The owner of a pool robot frees the bottom lid by turning two buttons by hand, a quarter turn each. You design the button; 40,000 a year.

Take z = 0 at the lid's underside, z up, on the axis of a fixed plastic post. The lid's edge runs 9 mm from this axis. The post is 8 mm in diameter and comes down from a face at z = 14.1 to its end at z = 2.6. A washer, 12 mm across and 1 mm thick, is screwed under that end by a pan-head screw. An O-ring of 8 × 2 mm lies on top of the washer, round the button's axis; it should be squeezed by a fifth, to pull the button up against the lid and to hold it open or shut.

The lid hangs on it with 60 N. The floor lies 13.4 mm below the datum. Sand and chlorinated water get everywhere.

The button has to slide on the lid and turn on its post for years without grease, so it is moulded in acetal.

The bar is 38 mm long, 12 mm wide and 3.6 mm thick. It reaches 10 mm under the lid. Turned by 90° it frees the lid, whose edge then passes the hub with 0.4 mm to spare. Chamfers of 0.9 mm on the upper edges act as ramps as it turns in. With 60 N at the very tip, 10.5 mm from the hub, bending gives 630 / 26 = 24 MPa.

A 17 mm hub, which narrows to 13.4 mm above the cup, rises to just below the post's upper face and guides the button on an 8.3 mm bore. From below, a 13 mm cup takes washer, O-ring and screw head. Its floor lies 1.6 mm above the washer, which squeezes the 2 mm ring by 20%. Everything stays above the bar's underside, so nothing catches on the pool floor.

The model, in CadQuery:

```python
"""Lid latch. A turn button on a post of the chassis; z = 0 is the face that carries the lid, and its edges are ramps"""

import cadquery as cq

WALL = 2.6
DRAFT = 1
TUB_RIM = 16
LATCH_R = 19
LATCH_W = 12
LATCH_T = 3.6
LATCH_POST, LATCH_FOOT, LATCH_LUG, LATCH_HUB = 8, 16, 27.5, 17
LATCH_GAP = 1.6
LATCH_WASHER = (4.3, 12, 1)


def turned(*points):
    """A solid of revolution about z through points (r, z)."""
    return cq.Workplane("XZ").polyline(points).close().revolve(360, (0, 0), (0, 1))


under, r, bore = TUB_RIM - WALL, LATCH_HUB / 2, LATCH_POST / 2 + 0.15
floor, top, cup = LATCH_FOOT + LATCH_GAP - under, LATCH_LUG - 0.2 - under, LATCH_WASHER[1] / 2 + 0.4
latch = (
    cq.Workplane("XY")
    .workplane(offset=-LATCH_T)
    .slot2D(2 * LATCH_R, LATCH_W)
    .extrude(LATCH_T, taper=DRAFT)
    .edges(">Z")
    .chamfer(0.9)
    .union(turned((0, -LATCH_T), (r + 0.1, -LATCH_T), (r - 0.1, floor + 1.5), (bore + 2.6, floor + 3.2), (bore + 2.5, top), (0, top)))
    .cut(turned((0, -LATCH_T), (cup + 0.15, -LATCH_T), (cup, floor), (bore, floor), (bore + 0.1, top - 0.5), (bore + 0.5, top), (0, top)))
)

result = latch
```
